- Holds a suction cup above the folding palm of a soft gripper, without touching the palm.
- Datum: the gripper's axis, at the level of the two foot joints; y runs from foot to foot.
- Feet: joint centres at y ±33.9. Each face leans 15 degrees outward and has an M2.5 thread square to it, with two upright pegs, 2.2 mm thick and 2.5 high, at x ±4.1.
- Palm: up to 61 mm wide between the feet, its ridges up to z 38. When it folds, its skin rises towards the cup on the +x side.
- Cup: stem 13 mm thick; from z 50.5 to 54 its back widens from 19 to 27.6 mm. Two 2 mm pins, 16 long, cross the stem along x at z 46, y ±3.6.
- A 4 mm air tube comes up outside the +y foot and enters the stem from the side at z 40.5.
- Load: 20 N in any direction at the cup's lip, z 62.5.
- Needed: 10 a year.

The load bends the bow, so the print lies on its side and its layers run round the bow, not across it. It is solid ASA.

The bow is 13 mm wide and 4 mm thick, and thickens to about 6 mm at the feet. A push along x bends the legs most beside the screw-head pocket, 6.5 mm above the joint: 20 N x 56 mm / 2 legs / 144 mm³ = 4 MPa. It also twists the crown, and the weak place is there, beside the boss, where the air passage leaves a strip 4.3 mm wide and 4 mm thick on each side of it. Counting only these strips: 20 N x 20 mm / 2 halves of the bow / 2 strips / 14.6 mm³ = 7 MPa of shear. Both are low for ASA.

On each foot one peg enters a round hole and the other a slot 0.5 mm longer, so a small error in the pegs' pitch doesn't jam the joint. One slanted screw a side, driven from outside, holds it down.

A 20 mm boss with a 13.3 mm bore takes the stem, and a dish backs the cup. The pin holes are blind, with a 1.2 mm hole behind each for driving the pin out. A 2 mm bevel under the boss on the +x side makes room for the folding palm. A 4.4 mm passage leads the tube through the leg and under the crown.

CAD program (CadQuery, mm):

```python
"""Arch. Here z counts from 44.5 mm below the brief's datum."""

import math

import cadquery as cq

FIT = 0.3  # play between printed pieces
LEAD = 0.5  # lead-in chamfers
LEG_OVER = 3
ARCH_W, ARCH_T, ARCH_TOP = 13, 4, 88.5
ARCH_Y, ARCH_KNEE, ARCH_R = (31.6, 37.5), (36.3, 68), 20.5
JOINT_AT, JOINT_LEAN, JOINT_GRIP = (33.9, 44.5), 15, 6.5
JOINT_HOLE = 2.8
JOINT_HEAD = 4.9
PEG, PEG_X, PEG_SLOT = (2.2, 2.5), 4.1, 0.5  # two pegs on each foot locate the arch: one in a hole, one in a slot that is so much longer
BOSS_D, BOSS_BLEND, DISH = 20, 8, [(10, 91), (12.2, 94.2), (14.6, 98.5)]
BOSS_RELIEF = 2  # a bevel under the boss, on the +x side, clears the palm's skin at full fold
TUBE_WAY = [(41, 74.5), (33.6, 78.5), (3, 85)]  # y, z: through the +y leg and under the crown
CUP_BACK = [(9.5, 95), (13.8, 98.5)]
STEM_D = 13
PIN, PIN_Y, PIN_Z = (2, 16), 3.6, 90.5  # two pins through boss and stem carry the cup's load
PIN_HOLE = 2.2
PIN_PUNCH = 1.2
TUBE_D = 4
TUBE_HOLE = 4.4
SIDES = (1, -1)
LEAN = math.radians(JOINT_LEAN)
JOINT = cq.Plane(
    origin=(0, -JOINT_AT[0], JOINT_AT[1]),
    xDir=(1, 0, 0),
    normal=(0, -math.sin(LEAN), math.cos(LEAN)),
)  # where the arch stands on the -y foot


def pegs(play, slot):
    """The rooms in the arch for the two upright pegs on the -y foot."""
    d, high = PEG
    return (
        cq.Workplane("XY", origin=(0, -JOINT_AT[0], JOINT_AT[1] - LEAD))
        .moveTo(-PEG_X, 0)
        .circle((d + play) / 2)
        .moveTo(PEG_X, 0)
        .slot2D(slot + d + play, d + play)
        .extrude(high + LEAD + 2 * play)
        .faces(">Z")
        .edges()
        .chamfer(LEAD)
    )


def tube_way():
    return cq.Edge.makeThreePointArc(*[cq.Vector(0, y, z) for y, z in TUBE_WAY])


(inner, outer), (knee_y, knee_z) = ARCH_Y, ARCH_KNEE
low, under, crown = JOINT_AT[1] - LEG_OVER, ARCH_TOP - ARCH_T, knee_y - ARCH_R
bend = ARCH_R * math.sqrt(0.5)

# half the arch, with a short upright start that the joint face trims away
arch = (
    cq.Workplane("YZ")
    .moveTo(-outer, low - LEAD)
    .lineTo(-outer, low)
    .tangentArcPoint((-knee_y, knee_z), relative=False)
    .threePointArc((-crown - bend, knee_z + bend), (-crown, ARCH_TOP))
    .lineTo(0, ARCH_TOP)
    .lineTo(0, under)
    .lineTo(-crown, under)
    .tangentArcPoint((ARCH_T - knee_y, knee_z), relative=False)
    .tangentArcPoint((LEAD - inner, low), relative=False)
    .close()
    .extrude(ARCH_W / 2, both=True)
)

# the joint: leaning face, screw hole, room for the head, peg rooms
arch = (
    arch.cut(cq.Workplane(JOINT).rect(2 * ARCH_W, 2 * ARCH_W).extrude(-ARCH_W))
    .cut(cq.Workplane(JOINT).circle(JOINT_HOLE / 2).extrude(JOINT_GRIP))
    .cut(cq.Workplane(JOINT).workplane(offset=JOINT_GRIP).circle(JOINT_HEAD / 2).extrude(ARCH_R))
    .cut(pegs(FIT, PEG_SLOT))
    .mirror("XZ", union=True)
)

# the boss, blended into the crown
plan = (
    cq.Workplane("XY", origin=(0, 0, under))
    .rect(ARCH_W, 2 * crown)
    .extrude(ARCH_T)
    .union(cq.Workplane("XY", origin=(0, 0, under)).circle(BOSS_D / 2).extrude(ARCH_T))
    .edges("|Z")
    .filter(lambda e: 1 < abs(e.Center().y) < BOSS_D / 2)
    .fillet(BOSS_BLEND)
)
boss = (
    cq.Workplane("XZ")
    .polyline([(0, under), (BOSS_D / 2, under), *DISH, (0, DISH[-1][1])])
    .close()
    .revolve(360, (0, 0, 0), (0, 1, 0))
)
arch = arch.union(plan).union(boss)

bore, seat = (STEM_D + FIT) / 2, CUP_BACK[0][1]
arch = arch.cut(
    cq.Workplane("XZ")
    .polyline([(0, under), (bore, under), (bore, seat - LEAD), (bore + LEAD, seat), *CUP_BACK, (0, CUP_BACK[-1][1])])
    .close()
    .revolve(360, (0, 0, 0), (0, 1, 0))
)
arch = arch.cut(
    cq.Workplane("XZ")
    .polyline([(BOSS_D / 2 - BOSS_RELIEF, under), (BOSS_D / 2 + LEAD, under), (BOSS_D / 2 + LEAD, under + BOSS_RELIEF + LEAD)])
    .close()
    .extrude(BOSS_D / 2, both=True)
)

# pin holes, with narrower holes behind them to punch the pins out
pin_places = cq.Workplane("YZ", origin=(-PIN[1] / 2, 0, PIN_Z)).pushPoints([(s * PIN_Y, 0) for s in SIDES])
arch = arch.cut(pin_places.circle(PIN_HOLE / 2).extrude(BOSS_D))
pin_places = cq.Workplane("YZ", origin=(-PIN[1] / 2, 0, PIN_Z)).pushPoints([(s * PIN_Y, 0) for s in SIDES])
arch = arch.cut(pin_places.circle(PIN_PUNCH / 2).extrude(BOSS_D / 2, both=True))

# tube holes: straight through the -y leg, curved through the +y leg
arch = arch.cut(
    cq.Workplane("XZ", origin=(0, -crown, TUBE_WAY[1][1])).circle(TUBE_D / 2).extrude(outer)
)
way = tube_way()
arch = arch.cut(
    cq.Workplane(cq.Plane(origin=way.startPoint(), xDir=(1, 0, 0), normal=way.tangentAt(0)))
    .circle(TUBE_HOLE / 2)
    .sweep(cq.Workplane(obj=cq.Wire.assembleEdges([way])))
)

result = arch
```
